- Keeps a strapped-down battery from sliding on a drone's metal top plate, and cushions it.
- Datum: the aircraft's centre, +y aft.
- The battery weighs 576 g and covers 37.5 mm across, from y = -29 to 82. The plate is 37 mm wide from y = -19 to 78, and narrows to 31 by y = -28 and to 29 by y = 85.
- Two flush screws, heads 6.8 mm across, at (±10.5, 36.5) must stay reachable once the battery is off.
- A cable tie crosses the plate's edge at y = 45, outboard of x = -14, and stands 1 mm proud.
- Two 4.2 mm leads rise through the plate behind y = 78, within 6 mm of the centre line. They use a window in the plate, up to 20 mm wide, from y = 63 to 88.5, which must also pass their 15.5 x 8.1 mm plug.
- The pad is glued to the plate.
- Sun, dust and frequent battery changes. 400 a year.

Grip and weather point to rubber, and EPDM stands sun and ozone. A flat shape cut from sheet by a steel-rule die needs only a cheap tool.

The cable tie sets the thickness: at 1.5 mm the pad holds the battery 0.5 mm clear of it. A thicker pad would only lift the battery.

The pad is 34 mm wide, just inside the plate's edges, and narrows with them at both ends. It runs from y = -27 to 83, so it supports both ends of the battery. Between y = 32 and 49 it narrows to a 12 mm waist. That leaves both screw heads and the tie free, yet keeps the pad in one piece to lay down. A notch in the rear edge, 11 mm wide at its bottom and 14 at its mouth, lets the leads rise. The pad covers the front of the window and leaves an opening 11.5 mm long and at most 13 wide, too small for the plug's 15.5 mm either way round. So the pad is glued on after the plug has come up, and its rear must be peeled back before the plug can go down again. The corners are rounded so that they don't lift.

CAD program (CadQuery, mm):

```python
"""Battery pad. Grips the pack; its waist leaves two screws and the cable tie free, and its rear notch the supply leads"""

import math
import cadquery as cq

PAD_EDGE = [(13.5, -27, 3), (17, -18, 5), (17, 29, 3), (6, 32, 3), (6, 49, 3), (17, 52, 3), (17, 77, 5), (13.5, 83, 3), (7, 83, 2), (5.5, 77, 3)]
PAD_T = 1.5


def across(corners):
    """The same corners on the other side of the centre line."""
    return [(-x, *rest) for x, *rest in reversed(corners)]


def whole(half):
    return [*half, *across(half)]


def plate(corners, thickness):
    """A plate through corners (x, y, radius)."""
    body = cq.Workplane("XY").polyline([corner[:2] for corner in corners]).close().extrude(thickness)
    for size in sorted({r for _, _, r in corners}):
        points = [(x, y) for x, y, r in corners if r == size]
        body = (
            body.edges("|Z")
            .filter(lambda e: any(math.dist(p, (e.Center().x, e.Center().y)) < 1e-4 for p in points))
            .fillet(size)
        )
    return body


result = plate(whole(PAD_EDGE), PAD_T)
```
